A cover must press the end of a toothed belt into its grooved bed so that it holds 5,070 N without jumping teeth. From the bed's face, the belt's back stands 2 mm high, is 32 mm wide and runs 110 mm from its cut end, and its teeth have 0.1 mm of free depth below; M4 threads lie 40, 50, 80 and 90 mm from that end, 21.5 mm each side of centre. Solid pads occupy 56.5 to 73.5 mm and 96.5 mm onward, from 20.5 mm off centre outward, and a carriage slides above, its underside 9.25 mm up within 17 mm of centre and 5.25 mm up beyond, save that over the first 30.5 mm from the cut end its sides can reach down past the bed there. Yearly need: 400.

The belt must be gripped evenly, but never harder than its bed allows. A channel 1.9 mm deep over a 2 mm belt squeezes it by 0.1 mm, which the free depth in the grooves takes up; then the ears seat on metal and the screws can be drawn tight.

The shape follows the headroom. Over the belt the plate is 33 mm wide and reaches 8.5 mm, which leaves 6.6 mm of metal against bowing and 0.75 mm under the carriage. Outside, where the roof is lower, four ears are only 4.8 mm thick. They are 22 mm long and fit between the pads with 0.5 mm to spare.

Eight countersunk M4 screws, two to an ear and side by side, stay below the ears' faces. The plate is milled from 7075-T6 flat bar, channel first, since that depth sets the grip.

The part in CadQuery (millimetres):

```python
"""Clamp plate. Its four ears lie on the toothed clamp at z = 0, and its back on the belt. It touches neither the pads nor the carriage.
x is measured from the carriage's middle; the belt's cut end is on x = 14."""

import cadquery as cq

STROKE = 600
CARRIAGE_L = 300
BUMPER_L = 15
BEAM_L = STROKE + CARRIAGE_L + 2 * BUMPER_L
CLEARANCE = {3: 3.4, 4: 4.5, 5: 5.5, 6: 6.6, 8: 9}
PLATE_T = 15
HEAD = 99
AXIS_X = BEAM_L / 2 + PLATE_T + HEAD / 2
BELT_PITCH = 10
BELT_BACK = 2
BELT_TEETH = 231
TEETH = 22
BELT_GAP = 4 * AXIS_X + (TEETH - BELT_TEETH) * BELT_PITCH  # 28 between the ends of the unstretched belt; 2600 N of pretension take 4 of it
BLOCK_HOLES_X = 40
BLOCK_X = 99  # from the carriage's middle
CLAMP_TEETH = 11
CLAMP_R = 3.5
CLAMP_L = CLAMP_TEETH * BELT_PITCH
CLAMP_X = BELT_GAP / 2  # the belt ends flush with the clamp
COVER_T, COVER_BACK_W, PINCH = 8.5, 33, 0.1  # the plate squeezes the belt by PINCH, which just fills the grooves, before its ears seat
EAR_X, EAR_L, EAR_SPAN, EAR_T = [BLOCK_X - BLOCK_HOLES_X, BLOCK_X], 22, 55, 4.8  # between the pads
COVER_SCREW_X = [x + side * BELT_PITCH / 2 for x in EAR_X for side in (-1, 1)]  # between two grooves each
COVER_SCREW_Y = 21.5
COVER_SINK_D = 9.2
SIDES = (-1, 1)

plate = (
    cq.Workplane("XY")
    .moveTo(CLAMP_X + CLAMP_L / 2, 0)
    .rect(CLAMP_L, COVER_BACK_W)
    .extrude(COVER_T)
    .pushPoints([(x, 0) for x in EAR_X])
    .rect(EAR_L, EAR_SPAN)
    .extrude(COVER_T)
    .edges("|Z")
    .filter(lambda e: CLAMP_X + 1 < e.Center().x < CLAMP_X + CLAMP_L - 1)
    .fillet(CLAMP_R)
)

# the belt's channel, and the rebates over the ears
channel = cq.Workplane("XY", origin=(CLAMP_X, 0, 0)).box(
    CLAMP_L, COVER_BACK_W, BELT_BACK - PINCH, centered=(False, True, False)
)
rebates = (
    cq.Workplane("YZ", origin=(CLAMP_X, 0, 0))
    .pushPoints([(side * (COVER_BACK_W + EAR_SPAN) / 2, EAR_T + COVER_T / 2) for side in SIDES])
    .rect(EAR_SPAN, COVER_T)
    .extrude(CLAMP_L)
)
plate = plate.cut(channel).cut(rebates)

plate = (
    plate.copyWorkplane(cq.Workplane("XY", origin=(0, 0, EAR_T)))
    .pushPoints([(x, side * COVER_SCREW_Y) for x in COVER_SCREW_X for side in SIDES])
    .cskHole(CLEARANCE[4], COVER_SINK_D, 90)
)

result = plate
```
